- Cup of a duct robot that is lowered onto the floor, where a rotating scraper loosens dust. It also houses the air circuit.
- Datum: scraper axis; x rearward, y right, z above the floor with the cup raised, mm.
- Enclosed circle: 79.8. Side walls stand at y ±43.
- A foam ring, 84 outside, seals below z 14.
- A felt wiper closes the gap round the cup at z 10.5 to 12.5. The lift lowers the cup by up to 15.
- The hollow spindle's bearing, 15 x 24 x 5, starts at z 35. Its 40-tooth gear, module 0.5, lies at z 41 to 45. A small gearmotor drives it from y 16.5.
- Two hangers hold the cup: M2.5 threads at (8.5, ±35), underside z 33.5.
- Filter cassette (27.7 plug, leaving toward -y) and fan (27.6 x 20) share an axis at x -26.5, z 49.
- Tapping screws of 2.2 hold the gearmotor's plate, at (10, 11) and (-7, 26) on z 47, and the fan's cap, at x -13.4, z 62.1 on y 34.
- A sensor, 3 x 6, counts the scraper's turns. It stands at (0, -24) from z 24.
- Air: 0.8 L/s, from the spindle through filter and fan, back into the cup.
- Springs press with 16 N. Must be washable. 150 yearly.

The air turns from the spindle into the filter inside a curved duct, which no drill can make. At 150 a year I print the body in resin as one piece. That also avoids joints where dust could leak or cling.

The duct is 8.5 mm across, so the air moves at 0.0008 / 0.0000567 = 14 m/s and keeps dust moving. After the fan it returns through an 11 x 5 mm port in the roof. The cup then blows little out and draws little in.

The cup is 84 mm outside, which leaves a 2.1 mm wall and 1 mm to each side wall. One 28 mm tube takes the cassette from the left and the fan from the right. Three lugs inside lock the cassette by a short turn.

The bearing sits in a 24.1 mm seat behind a snap ring. Two posts rise to the hangers, with their screws sunk in the roof from below. The cup therefore drops out for washing.

CAD program (CadQuery, mm):

```python
"""Sampler body. The cup, about the z axis. The air rises through the spindle, passes duct, filter and fan, and comes back through the roof.
With the belly pan off and the cassette drawn, two screws and one plug free it, and it drops out for washing."""

import math
import cadquery as cq

SIDES = (-1, 1)
CLEARANCE = {1.6: 1.8, 2: 2.2, 2.5: 2.9, 3: 3.4, 4: 4.5}
SUNK_HEAD = 2.24  # ISO 10642 head, in screw diameters
B6802 = (15, 24, 5, 17.9)
TAPPING_PILOT = 1.7
FINE_MODULE = 0.5
FINE_L = 7
SPUR_TEETH = 26
SENSOR_D = 3
SENSOR_L = 6
CUP_BORE = 79.8
CUP_D = 84
GASKET_Z, GASKET_T, ROOF_Z, ROOF_T, RIM_Z = 10, 4, 23, 2, 28  # the rim stays in the wiper to the end of the lift
DOME_R, DOME_Z, HEAD_BEARING_Z, SNAP_RING = 14.5, 47, 35, (25, 21.5, 1.2)
SWEEP_TEETH, SWEEP_Z, NOSE_D, FELT_D, FELT_T = 40, (41, 45), 11, 16, 2
SWEEP_CENTRES = FINE_MODULE * (SPUR_TEETH + SWEEP_TEETH) / 2
MOTOR_PLATE_SCREWS = [(10, 11), (-7, 26)]
DUCT_D = 8.5
DUCT_Z = 53.5
ELBOW_Y = -5
SPIGOT_Y = -12
SPIGOT_D = 12
TUBE_X, TUBE_Z, TUBE_D, TUBE_BORE, TUBE_ENDS = -26.5, 49, 32, 28, (-40.5, 34)
FAN_Y = 5.5
FAN_BORE = 23
FAN_SEAL_T = 2
RETURN_AT, RETURN_PORT, CAP_EAR = (-19, 28), (11, 5), (18.5, 45)  # the ear: radius, angle
RIB_ANGLES = (90, 210, 330)
RIB_HALF = 6
LOCK_TURN = 30
LOCK_R = 12.4
LOCK_Z = 10
LOCK_T = 2.5
FOAM_SQUEEZE, FELT_SQUEEZE = 0.3, 0.2
INDEX_R = 24
INDEX_Z = 24
CARRIAGE = (12, 79, 5.5)
CARRIAGE_ARM = 9
CUP_PIN_Y = (CARRIAGE[1] - CARRIAGE_ARM) / 2
SEAT_Z = 36
HANGER_T = 2.5
HANGER_W = 9
POST_X = 8.5
POST_L = 7


def turned(workplane, points, angle=360):
    """A piece turned about the workplane's y axis, from its half section."""
    return workplane.polyline(points).close().revolve(angle, (0, 0, 0), (0, 1, 0))


def slot(workplane, centre, end, width):
    """A slot from its centre and the centre of one end arc."""
    dx, dy = end[0] - centre[0], end[1] - centre[1]
    return workplane.pushPoints([centre]).slot2D(2 * math.hypot(dx, dy) + width, width, math.degrees(math.atan2(dy, dx)))


def polar(r, degrees):
    return r * math.cos(math.radians(degrees)), r * math.sin(math.radians(degrees))


def tip_radius(module, teeth):
    return module * (teeth + 2) / 2


HANGER_Z = SEAT_Z - HANGER_T
FELT_TOP, FAN_SEAT_Y, BEARING_TOP = SWEEP_Z[1] + FELT_T * (1 - FELT_SQUEEZE), FAN_Y - FAN_SEAL_T * (1 - FOAM_SQUEEZE), HEAD_BEARING_Z + B6802[2]
SWEEP_GEAR_Z = SWEEP_Z[1] - FINE_L
EAR = (TUBE_X + polar(*CAP_EAR)[0], TUBE_Z + polar(*CAP_EAR)[1])


def air_duct():
    """From the spindle's nose, over to the tube's axis and into the filter."""
    way = cq.Wire.makePolygon([
        cq.Vector(0, 0, FELT_TOP),
        cq.Vector(0, 0, DUCT_Z),
        cq.Vector(TUBE_X, ELBOW_Y, TUBE_Z),
        cq.Vector(TUBE_X, SPIGOT_Y - 1, TUBE_Z),
    ]).fillet(5)
    return cq.Workplane("XY", origin=(0, 0, FELT_TOP)).circle(DUCT_D / 2).sweep(way, transition="transformed")


top, (y0, y1) = ROOF_Z + ROOF_T, TUBE_ENDS
body = turned(cq.Workplane("XZ"), [
    (CUP_BORE / 2, GASKET_Z + GASKET_T),
    (CUP_D / 2, GASKET_Z + GASKET_T),
    (CUP_D / 2, RIM_Z - 0.5),
    (CUP_D / 2 - 0.5, RIM_Z),
    (CUP_BORE / 2, RIM_Z),
    (CUP_BORE / 2, top),
    (DOME_R, top),
    (DOME_R, DOME_Z),
    (FELT_D / 2 + 1.5, DOME_Z),
    (FELT_D / 2 + 1.5, FELT_TOP + 1.7),
    (0, FELT_TOP + 1.7),
    (0, ROOF_Z),
    (CUP_BORE / 2 - 0.5, ROOF_Z),
    (CUP_BORE / 2, ROOF_Z - 0.5),
])

# The tube for cassette and fan, on two feet, and the ear for its cap
body = body.union(cq.Workplane("XZ", origin=(TUBE_X, y0, TUBE_Z)).circle(TUBE_D / 2).extrude(y0 - y1))
for (x, y), width in [(RETURN_AT, RETURN_PORT[1] + 4), ((RETURN_AT[0] - 2, -RETURN_AT[1]), 4)]:
    body = body.union(
        cq.Workplane("XY", origin=(x, y, top - 1)).slot2D(RETURN_PORT[0] + 4, width).extrude(TUBE_Z - 4 - top)
    )
body = body.union(slot(cq.Workplane("XZ", origin=(EAR[0], y1, EAR[1])), (-1.5, -1.5), (0, 0), 6).extrude(8))

# The sweep gear's case, and the bosses for the motor plate
case_h = SWEEP_GEAR_Z - 2 - DOME_Z
body = body.union(cq.Workplane("XY", origin=(0, SWEEP_CENTRES, DOME_Z)).circle(9.5).extrude(case_h))
for x, y in MOTOR_PLATE_SCREWS:
    boss = slot(cq.Workplane("XY", origin=(0, 0, DOME_Z)), (0.85 * x, y + 0.15 * (SWEEP_CENTRES - y)), (x, y), 6)
    body = body.union(boss.extrude(case_h))

# The two posts that are screwed to the hangers, and the index sensor's blind boss
posts = [(0, s * CUP_PIN_Y) for s in SIDES]
body = body.union(
    cq.Workplane("XY", origin=(POST_X, 0, top - 1))
    .pushPoints(posts)
    .box(POST_L, HANGER_W, HANGER_Z - top + 1, centered=(True, True, False))
)
body = (
    body.copyWorkplane(cq.Workplane(cq.Plane((POST_X, 0, ROOF_Z), (1, 0, 0), (0, 0, -1))))
    .pushPoints(posts)
    .cskHole(CLEARANCE[2.5], SUNK_HEAD * 2.5, 90, HANGER_Z - ROOF_Z)
)
sensor = cq.Workplane("XY", origin=(0, -INDEX_R, INDEX_Z))
body = body.union(sensor.circle(SENSOR_D).extrude(SENSOR_L))
body = body.cut(
    cq.Workplane("XY", origin=(0, -INDEX_R, INDEX_Z)).circle((SENSOR_D + 0.2) / 2).extrude(SENSOR_L)
)

# Air passage
body = body.cut(turned(cq.Workplane("XY", origin=(TUBE_X, 0, TUBE_Z)), [
    (0, y0),
    (TUBE_BORE / 2 + 0.8, y0),
    (TUBE_BORE / 2, y0 + 0.8),
    (TUBE_BORE / 2, FAN_SEAT_Y - 2),
    (FAN_BORE / 2, FAN_SEAT_Y - 2),
    (FAN_BORE / 2, FAN_SEAT_Y),
    (TUBE_BORE / 2, FAN_SEAT_Y),
    (TUBE_BORE / 2, y1 - 0.6),
    (TUBE_BORE / 2 + 0.6, y1),
    (0, y1),
]))
for angle in RIB_ANGLES:  # lugs of the cassette's bayonet; their ends stop its ribs, locked and open
    lug = turned(cq.Workplane("XY", origin=(TUBE_X, y0, TUBE_Z)), [
        (LOCK_R, LOCK_Z),
        (TUBE_BORE / 2 + 0.5, LOCK_Z),
        (TUBE_BORE / 2 + 0.5, LOCK_Z + LOCK_T),
        (LOCK_R, LOCK_Z + LOCK_T),
    ], 360 / len(RIB_ANGLES) - LOCK_TURN - 2 * RIB_HALF)
    body = body.union(lug.rotate((TUBE_X, 0, TUBE_Z), (TUBE_X, 1, TUBE_Z), angle + RIB_HALF))
body = body.union(
    slot(cq.Workplane("XY", origin=(0, 0, TUBE_Z - SPIGOT_D / 2 - 0.5)), (TUBE_X / 2, ELBOW_Y / 2), (0, 0), SPIGOT_D + 0.5)
    .extrude(DUCT_Z - TUBE_Z + SPIGOT_D)
)
body = body.union(
    cq.Workplane("ZX", origin=(TUBE_X, SPIGOT_Y, TUBE_Z)).circle(SPIGOT_D / 2).extrude(ELBOW_Y - SPIGOT_Y)
)
body = body.cut(air_duct())
body = body.cut(
    cq.Workplane("XY", origin=(*RETURN_AT, ROOF_Z)).slot2D(*RETURN_PORT).extrude(TUBE_Z - 2 - ROOF_Z)
)

# Rooms of the snap ring, the bearing, the spindle's gear, the felt seal and the spindle's nose
seat, groove, gear = B6802[1] / 2 + 0.05, SNAP_RING[0] / 2 + 0.05, tip_radius(FINE_MODULE, SWEEP_TEETH) + 0.5
ring_z, felt, nose = HEAD_BEARING_Z - SNAP_RING[2] - 0.1, FELT_D / 2 + 0.1, NOSE_D / 2 + 0.3
body = body.cut(turned(cq.Workplane("XZ"), [
    (0, ROOF_Z),
    (seat + 0.8, ROOF_Z),
    (seat, ROOF_Z + 0.8),
    (seat, ring_z),
    (groove, ring_z),
    (groove, HEAD_BEARING_Z),
    (seat, HEAD_BEARING_Z),
    (seat, BEARING_TOP),
    (gear, BEARING_TOP),
    (gear, SWEEP_Z[1] + 0.5),
    (felt, SWEEP_Z[1] + 0.5),
    (felt, FELT_TOP),
    (nose, FELT_TOP),
    (nose, FELT_TOP + 1),
    (0, FELT_TOP + 1),
]))
spur = tip_radius(FINE_MODULE, SPUR_TEETH) + 0.6
body = body.cut(turned(cq.Workplane("XZ", origin=(0, SWEEP_CENTRES, 0)), [
    (0, DOME_Z + 2),
    (spur, DOME_Z + 2),
    (spur, BEARING_TOP),
    (5, BEARING_TOP),
    (5, SWEEP_GEAR_Z - 0.5),
    (0, SWEEP_GEAR_Z - 0.5),
]))
body = (
    body.copyWorkplane(cq.Workplane("XY", origin=(0, 0, DOME_Z)))
    .pushPoints(MOTOR_PLATE_SCREWS)
    .hole(TAPPING_PILOT, 6)
)
body = (
    body.copyWorkplane(cq.Workplane("ZX", origin=(EAR[0], y1, EAR[1])))
    .pushPoints([(0, 0)])
    .hole(TAPPING_PILOT, 6)
)

result = body
```
